Subject: axle for the track roller of a gripper's widest finger.

The roller's hub has a 10 mm bore and is 15 mm wide. It sits midway between two crank plates, each 10 mm thick, with inner faces 49.4 mm apart and reamed 10 mm holes. Spacers fill the gaps. Everything on the axle is to be clamped solid, and only the roller's outer ring turns.

On the far side, outside the plate, come a 4 mm hardened washer with a 10.5 mm bore and an M10 locking nut 11.4 mm high. All tightening must be done from this side.

The roller presses with 1 kN in normal work and with 4 kN if this finger is blocked alone. 120 a year.

The wide gap makes this a bending problem. With 4 kN spread over the 15 mm hub, and supports at the middles of the plates 59.4 mm apart, the moment is 1,000 N × (59.4 − 7.5) mm = 52 N m. On a 10 mm shank that is 530 MPa. I turn it from 42CrMo4, which quenched and tempered yields near 900 MPa at this size.

The shank is 9.98 mm, to slide through the reamed holes. Under the head it measures 49.4 + 20 + 16 = 85.4 mm; the last 16 mm take the washer and nut. The M10 thread covers only the final 14 mm, so it starts inside the washer and both plates sit on plain shank.

The head is 16 mm across and only 3 mm high. As all tightening is done from the nut's side, the threaded end has a 4 mm hexagon socket, which holds the axle while the nut is tightened.

The part in OpenSCAD (millimetres):

```openscad
// Thumb axle.

$fn = 96;

LEAD_IN = 0.5;
THUMB_W = 45;
PLATE_T = 10;
WASHER_T = 2;
END_PLAY = 0.2;
AXLE_D = 10;
AXLE_HEAD = [16, 3];
AXLE_TAIL = 16;
AXLE_SOCKET = [4, 4];
AXLE_SHANK = AXLE_D - 0.02;
eps = 0.01;

// The distance between the two plates that straddle a carrier of this width.
function span(width) = width + 2 * (WASHER_T + END_PLAY);

function axle_length(width) = span(width) + 2 * PLATE_T + AXLE_TAIL;

width = THUMB_W;

r = AXLE_SHANK / 2;
end = axle_length(width);

difference() {
    rotate_extrude()
        polygon([
            [0, -AXLE_HEAD[1]],
            [AXLE_HEAD[0] / 2 - LEAD_IN, -AXLE_HEAD[1]],
            [AXLE_HEAD[0] / 2, -AXLE_HEAD[1] + LEAD_IN],
            [AXLE_HEAD[0] / 2, 0],
            [r, 0],
            [r, end - 1],
            [r - 1, end],
            [0, end]
        ]);

    translate([0, 0, end - AXLE_SOCKET[1]])
        cylinder(r = AXLE_SOCKET[0] / 2 / cos(30), h = AXLE_SOCKET[1] + eps, $fn = 6);

    // Half a facet of turn keeps the bore's corners off the hexagon's flats.
    translate([0, 0, end - AXLE_SOCKET[1] - 1.5])
        rotate(180 / $fn)
            cylinder(r = AXLE_SOCKET[0] / 2, h = 1.5 + eps);
}
```
